Building wires arrive at a transformer with bare ends, up to 1/0 AWG or about 9.5 mm across the strands, and each needs a connector that an electrician can tighten with hand tools. Two of these connectors sit on upright supply terminals and one lies on the steel floor for the earth wire, each on a flat face with a single 6.6 mm hole for an M6 bolt whose flanged head is 14.2 mm across; from that hole, the terminal's face extends 14 mm up, 42 mm down and 21 mm to each side, and an earthed panel stands 87 mm in front, to be kept 12.7 mm from live metal. The supply wire comes from below with up to 116 A and may be tugged away from the face with 100 N, and yearly demand is 3,000.

The wire has no lug of its own, so a set screw grips it in a bore. The 10 mm bore takes 1/0 AWG and runs parallel to the mounting face, so the wire comes straight up from below.

The body is 18 mm wide, 16 mm long and 26 mm high. That leaves 4 mm of wall each side of the bore and 11.5 mm of M8 thread above it. At 10 Nm the screw presses with about 10 / (0.2 x 0.008) = 6.3 kN, a direct pull of 49 MPa in the two walls.

A 4 mm tang carries the mounting hole 11 mm from the body, so the bolt's flange clears it by 3.9 mm. A 100 N tug at the wire's entry, 27 mm from the hole, bends the tang there to 100 x 27 / 30.4 = 89 MPa, about half of yield for 6101-T6.

The stepped profile is extruded and sawn into 18 mm slices, which are drilled and tapped. Tin protects the contact faces.

The part in build123d (millimetres):

```python
"""Wire lug, drawn lying on its mounting face, with the mounting hole at the origin; on an upright terminal +X points up."""

from build123d import *

LEFT = (-1, 0, 0)
M6_CLEAR = 6.6
M8 = 8
LUG_L, LUG_W, LUG_H, LUG_BODY, LUG_TANG, LUG_HOLE = 36, 18, 26, 16, 4, 9
LUG_BORE = 10
LUG_BORE_Z = 9.5
SET_SCREW_X = LUG_HOLE - LUG_L + LUG_BODY / 2


def seat(point, way):
    """A place on a face, its z pointing away from the work."""
    return Plane(origin=point, z_dir=way).location


LUG_SECTION = [(LUG_HOLE - x, z) for x, z in [(0, 0), (0, LUG_TANG), (LUG_L - LUG_BODY, LUG_TANG), (LUG_L - LUG_BODY, LUG_H), (LUG_L, LUG_H), (LUG_L, 0)]]

with BuildPart() as lug:
    with BuildSketch(Plane.XZ):
        Polygon(*LUG_SECTION, align=None)
    extrude(amount=LUG_W / 2, both=True)
    Hole(M6_CLEAR / 2)
    with Locations(seat((0, 0, LUG_BORE_Z), LEFT)):
        Hole(LUG_BORE / 2)
    with Locations((SET_SCREW_X, 0, LUG_H)):
        Hole(M8 / 2, LUG_H - LUG_BORE_Z)

result = lug.part
```
